- The rear cover of a robot's elbow. A fitter takes it off to reach a motor, a belt and the cable plugs.
- Datum: the centre of the casting's flat rear seat, y up.
- The opening is about 85 mm wide and 97 mm high, with large round corners; the casting round it is about 95 × 108 mm.
- M4 threads at (±34, ±40).
- The motor's end, 34 mm across and centred at y = −24, stands 6 mm out of the seat.
- Loops of cable stand up to 13 mm out. They move whenever the elbow bends, and mustn't be pinched.
- A 1.5 mm foam gasket has to end up 1 mm thick.
- The elbow turns on a level axis 58 mm inside the seat, at y = −14. As it folds, the cover swings through a gap in the upper arm: 114 mm wide, with a half-round floor that is 106 mm from the axis at its deepest, and left as cast.
- White, wiped with oily cloths, exposed to knocks.
- 500 a year.

Moving cables set the depth. They stand 13 mm out of the seat, and I want several millimetres over them. A height of 19 mm with a 2.5 mm wall, on a 1 mm gap, puts the ceiling at 17.5 mm, so 4.5 mm stay free.

The upper arm keeps it that low. At a height of 21 mm, the cover's two upper corners pass the floor of its gap with only about 0.25 mm to spare, less than a raw casting can be off, so they may rub as the elbow folds. At 19 mm they have about 1.2 mm there.

A box this deep is mostly side wall. ABS moulding gives it in one piece with its colour; bent sheet would need welded corners. The outline is 94 × 106 mm with 32 mm corners, close to the casting's own. The sides lean in by 8°, which frees the part from the mould, and the rear edge has a 12 mm radius, so a knock glances off.

The four screws sit low, on 3.5 mm of plastic, in pockets that open through the corners. Short M4 screws are enough that way, and a straight key reaches them. Feet 1 mm long under the screws stand on the casting and set the gasket's thickness. The gate is on a small post inside.

The model, in CadQuery:

```python
"""Elbow cover. z = 0 is its rim, 1 mm out of the casting's seat; the feet reach down to the seat."""

import math
import cadquery as cq

COVER_WALL = 2.5
GASKET_GAP = 1
FEED_POST = 2.8                         # the covers are gated from inside
CLEAR = {3: 3.4, 4: 4.5, 5: 5.5, 6: 6.6, 8: 9, 10: 11}
HEAD = {3: 5.5, 4: 7, 5: 8.5, 6: 10, 8: 13}     # ISO 4762
ELBOW_COVER = (94, 106, 32)
ELBOW_COVER_HIGH = 19                   # its upper corners pass the cast floor of the upper arm's gap
ELBOW_COVER_SCREWS = [(34, 40, 45), (-34, 40, 135), (-34, -40, 225), (34, -40, 315)]

edge, taper = 12, 8
thread, seat = 4, 3.5
post = (32, 0)


def tabs(points, radius, z=0, length=20):
    """Bosses that run from (x, y, angle) out to the wall."""
    s = cq.Workplane("XY", origin=(0, 0, z))
    for x, y, angle in points:
        a = math.radians(angle)
        s = s.moveTo(x + length / 2 * math.cos(a), y + length / 2 * math.sin(a)).slot2D(length + 2 * radius, 2 * radius, angle)
    return s


def pillow(inset=0.0):
    """A cover's outer shape, or with inset the room inside it."""
    width, height, corner = ELBOW_COVER
    sunk = 1 if inset else 0
    outline = cq.Sketch().rect(width - 2 * inset, height - 2 * inset).vertices().fillet(corner - inset)
    return (
        cq.Workplane("XY", origin=(0, 0, -sunk))
        .placeSketch(outline)
        .extrude(ELBOW_COVER_HIGH - inset + sunk, taper=taper)
        .faces(">Z").edges().fillet(edge - inset)
    )


top = ELBOW_COVER_HIGH + 8

bosses = tabs(ELBOW_COVER_SCREWS, HEAD[thread] / 2 + 2.4, -1.5).extrude(top + 1.5, taper=-2)
feed_post = cq.Workplane("XY", origin=(0, 0, -1.5)).moveTo(*post).circle(FEED_POST / 2).extrude(top + 1.5, taper=-0.7)
room = pillow(COVER_WALL).cut(bosses).cut(feed_post)

# Under each screw the cover stands on the casting, so that no screw clamps through foam; the feed post ends level with them.
feet = tabs(ELBOW_COVER_SCREWS, CLEAR[thread] / 2 + 1, length=1.2).extrude(-GASKET_GAP, taper=1)
post_foot = cq.Workplane("XY").moveTo(*post).circle((FEED_POST + 0.03) / 2).extrude(-GASKET_GAP, taper=1)

# The screw pockets and screw holes
pockets = tabs(ELBOW_COVER_SCREWS, HEAD[thread] / 2 + 0.6, seat).extrude(top - seat, taper=-2)

result = pillow().cut(room).union(feet).union(post_foot).cut(pockets)
for x, y, _ in ELBOW_COVER_SCREWS:
    hole = cq.Solid.makeCone(
        CLEAR[thread] / 2, CLEAR[thread] / 2 + 0.1, GASKET_GAP + seat + 0.5, cq.Vector(x, y, -GASKET_GAP), cq.Vector(0, 0, 1)
    )
    result = result.cut(cq.Workplane(obj=hole))
```
